A robot arm stands on a welded steel pedestal. This piece closes the pedestal and takes the arm's base. Datum: the centre of the upper face.
- Above: a flat base, 520 mm square, with 22 mm holes for eight M20 screws at (±228, ±180) and (±180, ±228). The screws reach 24 mm below the base.
- Two 12 mm pins at (0, ±240) locate the base and enter 15 mm.
- Below: four 40 mm square posts centred at (±255, ±255), and four 10 mm walls between them with outer faces 267 mm from the centre. All are welded to this piece.
- The arm weighs 630 kg and tilts the joint with up to 12,000 N m.
- The base must sit flat after welding.
- Indoors, wood dust.
- 800 a year.

Tilt governs the screws. The arm swivels all round, so it can tilt straight toward any of them, and each lies √(0.228² + 0.180²) = 0.290 m from the centre. With Σy² = 4 × 0.228² + 4 × 0.180² = 0.338 m², which is the same for every direction, the worst one sees 12,000 × 0.290 / 0.338 = 10.3 kN, which is modest for M20.

The plate is S235, which welds readily to the posts. It is 27 mm thick, so the 24 mm of screw (1.2 diameters) engages fully and doesn't stick out below.

The outline is 590 mm square. That leaves 20 mm outside the posts for the fillet welds.

It is plasma-cut from 30 mm plate and pilot-drilled. Facing to 27 mm, reaming and tapping wait until the pedestal is welded and stress-relieved, because weld shrinkage would spoil both flatness and pin positions. The M20 threads go right through, and the pin holes are blind. A 1.5 mm chamfer removes the uneven plasma edge.

CAD program (CadQuery, mm):

```python
"""Pedestal top. The origin is the centre of the underside; the brief's datum, on the upper face, lies at z = 27."""

import cadquery as cq


def corners(x, y):
    return [(x, y), (-x, y), (-x, -y), (x, -y)]


def ream(d, deep):
    """The solid that a reamed hole takes away, its mouth at the origin."""
    r = d / 2
    return (
        cq.Workplane("XZ")
        .polyline([(0, 0), (r + 0.3, 0), (r, -0.3), (r, -deep), (0, -deep - 0.36 * r)])
        .close()
        .revolve(360, (0, 0), (0, 1))
    )


TOP_SIDE, TOP_THICK, TOP_CORNER = 590, 27, 10  # faced from 30 plate after welding
TOP_CHAMFER = 1.5  # wider than the plasma cut strays
BASE_BOLTS = corners(228, 180) + corners(180, 228)
BASE_DOWELS = [(0, 240), (0, -240)]  # a round pin and a diamond pin

top = (
    cq.Workplane("XY")
    .box(TOP_SIDE, TOP_SIDE, TOP_THICK, centered=(True, True, False))
    .edges("|Z")
    .fillet(TOP_CORNER)
    .faces("<Z or >Z")
    .edges()
    .chamfer(TOP_CHAMFER)
    .faces(">Z")
    .workplane(origin=(0, 0, TOP_THICK))
    .pushPoints(BASE_BOLTS)
    .hole(20)
)

for x, y in BASE_DOWELS:
    top = top.cut(ream(12, 15).translate((x, y, TOP_THICK)))

result = top
```
